Bought grippers have only two threads in their back, which can't be reached once they hang on a robot. This piece goes onto the gripper on the bench, and the pair then goes onto an adapter on the arm. Z = 0 is the adapter's front face.
- Gripper: back 56 mm (X) x 40 mm (Y), centred, with two M5 threads 9 mm deep at X ±9. A pressure indicator, 9 mm thick, stands 14 mm out of its -Y side, with its axis at X = 20 and 47 mm in front of Z = 0.
- Adapter: 84 mm across, bore 30 mm. Four M4 threads, 8 mm deep, at radius 35 mm and 60°, 120°, 240° and 300°. The M5 heads may stand in its bore, up to 7 mm behind Z = 0.
- The M4 screws must be driven from the gripper's side, with the gripper in place.
- Load: hand and cup, about 2 kg, with quick moves.
- It gets splashed. Annual quantity 200.

Two sets of screws from opposite sides make this a simple disc, turned from 6061-T6 and anodised. It is 84 mm across, like the adapter, and 7 mm thick.

The M5 screws come from behind through 5.5 mm holes. A spigot 2 mm long enters the adapter's 30 mm bore with 0.03 mm of play and centres the hand. It also makes the plate 9 mm thick under the M5 heads. An M5 x 16 screw then enters the gripper by 7 mm of its 9, and its head ends exactly 7 mm behind the adapter's face.

The M4 screws come from the front. At their given places they lie about 30 mm from the middle in Y, so a key passes the gripper, whose side is at 20 mm. Only at 300° does the indicator bar the way of a straight key. It leaves about 35 mm above the plate, so that screw is put in from the side and driven with the short leg of an L-key, which is about 20 mm long. They are countersunk, because flush heads leave no corners for splashed dirt. An M4 x 12 screw reaches about 5 mm into the adapter. The front edge has a 1.5 mm chamfer, which just stays clear of the countersinks.

The part in CadQuery (millimetres):

```python
"""Hand plate. The adapter's front face, Z = 0 in the brief, is at Z = 184 here; the gripper lies toward +Z."""

import math
import cadquery as cq

FIT = 0.015
LEAD_IN = 0.5
FLANGE_R = 42
ADAPTER_END = 184
GRIPPER_Z = 191
GRIPPER_SCREW_PITCH = 18
CLEARANCE = {2: 2.4, 2.5: 2.9, 3: 3.4, 4: 4.5, 5: 5.5, 6: 6.6, 8: 9}


def polar(r, angle):
    return r * math.cos(math.radians(angle)), r * math.sin(math.radians(angle))


hand_plate_screws = [polar(35, angle) for angle in (60, 120, 240, 300)]

spigot = (
    cq.Workplane("XY", origin=(0, 0, ADAPTER_END))
    .circle(15 - FIT)
    .extrude(-2)
    .faces("<Z")
    .edges()
    .chamfer(LEAD_IN)
)

plate = (
    cq.Workplane("XY", origin=(0, 0, ADAPTER_END))
    .circle(FLANGE_R)
    .extrude(GRIPPER_Z - ADAPTER_END)
    .faces(">Z")
    .edges()
    .chamfer(1.5)
    .union(spigot)
)

result = (
    plate
    .copyWorkplane(cq.Workplane("XY", origin=(0, 0, GRIPPER_Z)))
    .pushPoints(hand_plate_screws)
    .cskHole(CLEARANCE[4], 2 * (1.12 * 4 + 0.2), 90)
    .copyWorkplane(cq.Workplane("XY", origin=(0, 0, GRIPPER_Z)))
    .rarray(GRIPPER_SCREW_PITCH, 1, 2, 1)
    .hole(CLEARANCE[5])
)
```
